This plate joins the body of a robot tool changer to the tool. Datum: changer axis and the face that meets the body (z = 0), angles from +x.

- Tool side: ISO 9409-1-125-6-M10, with an 80 mm centring recess 8 mm deep.
- Body side: six M8 screws at radius 76, every 60 degrees from 0, reaching to z = -11.5; two 8 mm dowels at radius 77.5, at 71 and 229 degrees, standing out 10 mm.
- M12 flange nuts at radius 52.5 (two, at 90 and 210 degrees, and room for a third at 330), 18 mm across flats, flange 26 mm, reaching to z = -11; their studs reach to z = -11.7. The nuts must neither turn at 90 N m nor drop out when their studs are removed from above.
- Air bores in the body's underside must be shut at 8 bar: one, 26 mm over its seal, at (-9.5, 5.5), and four, 16 mm over their seals, at (±54.2, 15.1) and (±40.2, 39.4).
- Four 5.7 mm screw heads stand 1.4 mm proud at (0, -72.4), (0, -46.1) and (±26.6, -64.5), and slide 5 mm towards -y.
- The body is 180 mm round. It has flats for air fittings at 30 and 150 degrees, 74 mm from the axis, each ending in two facets, 17 degrees to either side and 83 mm from the axis. A flat at 270 degrees takes two cable connectors, whose flanges reach out to 78 mm.
- No thicker than 16 mm. Yearly need: 200.

The nuts reach 11 mm down and their studs 11.7 mm, so a 12 mm plate just hides them. It also gives the M10 threads 1.2 diameters. I mill it from 7075-T6 plate in two set-ups and anodise it.

Each nut lies in a round nest, 26.5 mm wide and 2.5 mm deep, above a slot 18.3 mm wide. The slot stops the hexagon from turning and is too narrow for the flange to fall through, so a stud can be changed from above.

The recess leaves a 4 mm web in the middle. Air at 8 bar on a 26 mm seal pushes on it with only 0.8 × 531 = 425 N. The face over the air bores stays plain, since the seals sit in the body.

The dowel holes are 0.05 mm over size, so the plate slips on. Four slots, 7 mm wide and 2.5 mm deep, clear the screw heads along their 5 mm of travel. The rim has flats at 30, 150 and 270 degrees, and the body's four facets.

CAD program (build123d, mm):

```python
"""Tool flange. z = 0 on the face that meets the body."""

from math import cos, radians, sin
from build123d import *

BODY_D = 180
FLANGE_H = 12
EDGE = 0.4
FRONT, LEFT, BACK = 270, 150, 30  # the three flats
FLANGE_FRONT_FLAT = 78
PORT_FLAT = 74
FACET = 83
FACET_ANGLE = 17
PORT_FLATS = [(a, PORT_FLAT) for a in (LEFT, BACK)] + [(a + side * FACET_ANGLE, FACET) for a in (LEFT, BACK) for side in (1, -1)]
BOLTS = 6
BOLT_R = 76
BOLT_D = 8
DOWEL_D = 8
DOWEL_R = 77.5
DOWEL_ANGLES = (229, 71)
DOWEL_SLIP = DOWEL_D + 0.05
ISO_R, ISO_THREAD, ISO_RECESS, ISO_DEPTH, ISO_PIN = 62.5, 10, 80, 8, 10  # ISO 9409-1-125-6-M10
NUT_AF = 18
NUT_FLANGE = 26
NUT_SLOT_L = 29
NUT_SLOT_W = NUT_AF + 0.3
NUT_NEST = NUT_FLANGE + 0.5
NUT_NEST_DEPTH = 2.5
HEAD_ROOM, HEAD_ROOM_DEPTH = 7, 2.5
LOCK_R, FITTED, EMPTY = 52.5, (90, 210), 330  # the third place takes the same nut
SEATS = (*FITTED, EMPTY)
BLOCK_DRAW = 5  # travel of the screw heads towards -y
COVER_SCREWS = [(0, -72.4), (0, -46.1), (-26.6, -64.5), (26.6, -64.5)]


def polar(r, angle, beside=0):
    a = radians(angle)
    return r * cos(a) - beside * sin(a), r * sin(a) + beside * cos(a)


SEAT_AT = [polar(LOCK_R, a) for a in SEATS]
BOLT_AT = [polar(BOLT_R, k * 360 / BOLTS) for k in range(BOLTS)]
DOWEL_AT = [polar(DOWEL_R, a) for a in DOWEL_ANGLES]
ISO_AT = [polar(ISO_R, k * 60) for k in range(6)]
ISO_PIN_AT = polar(ISO_R, FRONT)


def outline(points, plane=Plane.XY):
    """A polygon whose corners are rounded where they carry a third number."""
    with BuildSketch(plane) as sketch:
        with BuildLine():
            Polyline(*[p[:2] for p in points], close=True)
        make_face()
        for x, y, radius in (p for p in points if len(p) == 3):
            fillet(sketch.vertices().sort_by_distance((x, y, 0))[0], radius)
    return sketch.sketch


def section(points):
    return outline(points, Plane.XZ)


def bore(points):
    """The room of a stepped hole."""
    with BuildPart() as room:
        revolve(section([(0, points[0][1]), *points] + [(0, points[-1][1])] * (points[-1][0] > 0)), Axis.Z)
    return room.part


def mouth_of(d):
    return [(d / 2 + EDGE, 0), (d / 2, -EDGE)]


def flange_plan():
    with BuildSketch() as sketch:
        Circle(BODY_D / 2)
        for angle, flat in ((FRONT, FLANGE_FRONT_FLAT), *PORT_FLATS):
            with PolarLocations(flat, 1, angle):
                Rectangle(BODY_D, BODY_D, align=(Align.MIN, Align.CENTER), mode=Mode.SUBTRACT)
    return sketch.sketch


def nut_slot():
    with BuildSketch() as sketch:
        with Locations((LOCK_R, 0)):
            SlotOverall(NUT_SLOT_L, NUT_SLOT_W, rotation=90)
    return sketch.sketch


def head_slot(x, y):
    """Room for a screw head at (x, y) and along its travel towards -y."""
    with BuildSketch() as sketch:
        with Locations((x, y - BLOCK_DRAW / 2)):
            SlotCenterToCenter(BLOCK_DRAW, HEAD_ROOM, rotation=90)
    return sketch.sketch


UNDER = Rot(180, 0, 0)

with BuildPart() as flange:
    extrude(flange_plan(), -FLANGE_H)
    chamfer(flange.edges().filter_by(Plane.XY), EDGE)
    with Locations(Pos(0, 0, -FLANGE_H) * UNDER):
        add(bore([*mouth_of(ISO_RECESS), (ISO_RECESS / 2, -ISO_DEPTH)]), mode=Mode.SUBTRACT)
    for places, d in ((BOLT_AT, BOLT_D), (ISO_AT, ISO_THREAD)):
        with Locations(*places):
            Hole(d / 2)
    with BuildSketch():
        for angle in SEATS:
            add(nut_slot(), rotation=angle)
    extrude(amount=-FLANGE_H, mode=Mode.SUBTRACT)
    with Locations(*SEAT_AT):
        Hole(NUT_NEST / 2, NUT_NEST_DEPTH)
    with Locations(Pos(*ISO_PIN_AT, -FLANGE_H) * UNDER):
        add(bore([*mouth_of(ISO_PIN), (ISO_PIN / 2, -FLANGE_H)]), mode=Mode.SUBTRACT)
    with Locations(*DOWEL_AT):
        add(bore([*mouth_of(DOWEL_SLIP), (DOWEL_SLIP / 2, -FLANGE_H)]), mode=Mode.SUBTRACT)
    for at in COVER_SCREWS:
        extrude(head_slot(*at), HEAD_ROOM_DEPTH, dir=(0, 0, -1), mode=Mode.SUBTRACT)

result = flange.part
```
